For 300 vacuum butterfly valves a year we need the shaft that swings a 98 mm disc through 90 degrees, with 800 N of air pressure on the disc from either side and 21 N m from the drive. In mm from the bore's centre toward the drive, it has an 8 mm bush from −65.5 to −53.5 in a blind hole, the disc's seat 4 mm below its axis with five M4 screws 20 apart about the centre, a 10 mm bush from 53.5 to 69.7, a gland from 70 to 95 with O-rings for a 12 mm journal at 77.5 and 82, a 10 mm bore pinion from 97 to 114.5 with two 3 mm keyways square to the disc, a 10 mm bearing to 122.5, and a cam with an 8 mm slot parallel to the disc, ending at 126.5. It slides in over the waiting disc, is sprung against the gland with 40 N, and sees 1e-5 Pa and a 120 °C bake.

The bushes fix the running diameters, so strength must come from the steel. Ignoring the disc's stiffness, 800 N spread over a 98 mm circle, each half acting 20.8 mm from the centre, between bushes 107 mm apart bends the shaft with 400 × 53.5 − 400 × 20.8 = 13,100 N mm. Through a screw hole the section has 134 mm⁴, giving 13,100 × 4 / 134 = 390 MPa. Annealed 304 yields near 205 MPa; strain-hardened 304 bar, at 690, leaves room for the drive's torque. It is turned, milled and ground.

The disc's flat runs out at the far end, and the tail is only 7.9 mm, so the shaft slides over the disc. A small flat along the tail vents the blind hole.

The 12 mm journal stands 1 mm above the keyways, so the gland's O-rings pass them untouched. Two opposite keyways share a torque that reverses. A circlip groove at 96 mm lets the shaft bear on the gland through a 1 mm washer. An 8 mm tongue turns the cam, and an M5 thread holds it.

The part in build123d (millimetres):

```python
"""Shaft."""

from build123d import *

LEAD, LEAD_L = 0.4, 1  # lead-in for seals and press fits, a side and along
RAMP, RAMP_L = 0.6, 1.5  # the same, where a seal must pass an edge untouched
BUSH_PLAY = 0.1  # running fit in pressed bushes, which close by up to their interference
END_PLAY = 0.3  # between faces that must not clamp
PITCH = {2: 0.4, 2.5: 0.45, 3: 0.5, 4: 0.7, 5: 0.8, 6: 1, 8: 1.25}
CLEAR = {2.5: 2.9, 3: 3.4, 4: 4.5, 5: 5.2, 6: 6.6}
RIM_FLAT = 90
SPOT_D = 7.5  # spot faces
DISC_SCREWS = 5
DISC_PITCH = 20
SHAFT_D, FLATS = 10, 8
SHAFT_TAIL, SHAFT_NOSE, FLAT_TO, TONGUE_L, NOSE_TAP, VENT_FLAT = -65, 126.5, 51, 3.5, 10, 0.3
BUSH_L = 12
BUSH_AT = 53.5
TAIL_D = 8
JOURNAL_D, JOURNAL_L = 12, 17.7  # the seals' journal stands above the keyways, so the rings touch nothing else
GLAND_L = 20
COLLAR_T = 5
THRUST_T, CLIP_T, CLIP_GROOVE, CLIP_SLOT = 1, 1, 9.6, 1.1  # PTFE washer, DIN 471 circlip
KEY_B = 3
KEY_L = 16
KEY_SUNK = 1.8
PINION_L = 17.5
TAIL_AT = END_PLAY - BUSH_AT
GLAND_AT = RIM_FLAT - GLAND_L
JOURNAL_TO = GLAND_AT + JOURNAL_L
CLIP_AT = RIM_FLAT + COLLAR_T + THRUST_T
PINION_AT = CLIP_AT + CLIP_T
KEY_AT = PINION_AT + PINION_L / 2
UP = (Align.CENTER, Align.CENTER, Align.MIN)
DOWN = (Align.CENTER, Align.CENTER, Align.MAX)
SCREW_ROW = [(i - (DISC_SCREWS - 1) / 2) * DISC_PITCH for i in range(DISC_SCREWS)]


def drilled(d, depth):
    """Depth of the core hole under a thread."""
    return depth + 1.6 * PITCH[d]


def tapped_hole(d, depth):
    CounterBoreHole((d - PITCH[d]) / 2, d / 2, depth, drilled(d, depth))


with BuildPart() as shaft:
    with BuildSketch(Plane.XZ):
        tail, run, seat = (TAIL_D - BUSH_PLAY) / 2, (SHAFT_D - BUSH_PLAY) / 2, SHAFT_D / 2
        Polygon((0, SHAFT_TAIL), (tail - LEAD, SHAFT_TAIL), (tail, SHAFT_TAIL + LEAD_L), (tail, TAIL_AT), (run - LEAD, TAIL_AT),
                (run, TAIL_AT + LEAD_L), (run, GLAND_AT), (JOURNAL_D / 2, GLAND_AT), (JOURNAL_D / 2, JOURNAL_TO - RAMP_L),
                (JOURNAL_D / 2 - RAMP, JOURNAL_TO), (seat, JOURNAL_TO), (seat, CLIP_AT), (CLIP_GROOVE / 2, CLIP_AT),
                (CLIP_GROOVE / 2, CLIP_AT + CLIP_SLOT), (seat, CLIP_AT + CLIP_SLOT), (seat, SHAFT_NOSE - LEAD_L),
                (seat - LEAD, SHAFT_NOSE), (0, SHAFT_NOSE), align=None)
    revolve(axis=Axis.Z)
    beyond = (FLATS + SHAFT_D) / 2
    with Locations((0, -beyond, FLAT_TO)):
        Box(SHAFT_D, SHAFT_D, FLAT_TO - SHAFT_TAIL, align=DOWN, mode=Mode.SUBTRACT)  # the disc's seat, open to slide over it
    with Locations((0, beyond, SHAFT_NOSE), (0, -beyond, SHAFT_NOSE)):
        Box(SHAFT_D, SHAFT_D, TONGUE_L, align=DOWN, mode=Mode.SUBTRACT)  # drives the cam
    with Locations((TAIL_D - VENT_FLAT, 0, TAIL_AT)):
        Box(TAIL_D, TAIL_D, BUSH_L, align=DOWN, mode=Mode.SUBTRACT)  # vents the blind seat
    with Locations(*[Location((0, FLATS / 2, z), (-90, 0, 0)) for z in SCREW_ROW]):
        Cylinder(SPOT_D / 2, SHAFT_D, align=UP, mode=Mode.SUBTRACT)
        Hole(CLEAR[4] / 2)
    with BuildSketch(Plane.ZX.offset(SHAFT_D / 2), (-Plane.ZX).offset(SHAFT_D / 2)), Locations((KEY_AT, 0)):
        SlotOverall(KEY_L, KEY_B)
    extrude(amount=-KEY_SUNK, mode=Mode.SUBTRACT)
    with Locations((0, 0, SHAFT_NOSE)):
        tapped_hole(5, NOSE_TAP)

result = shaft.part
```
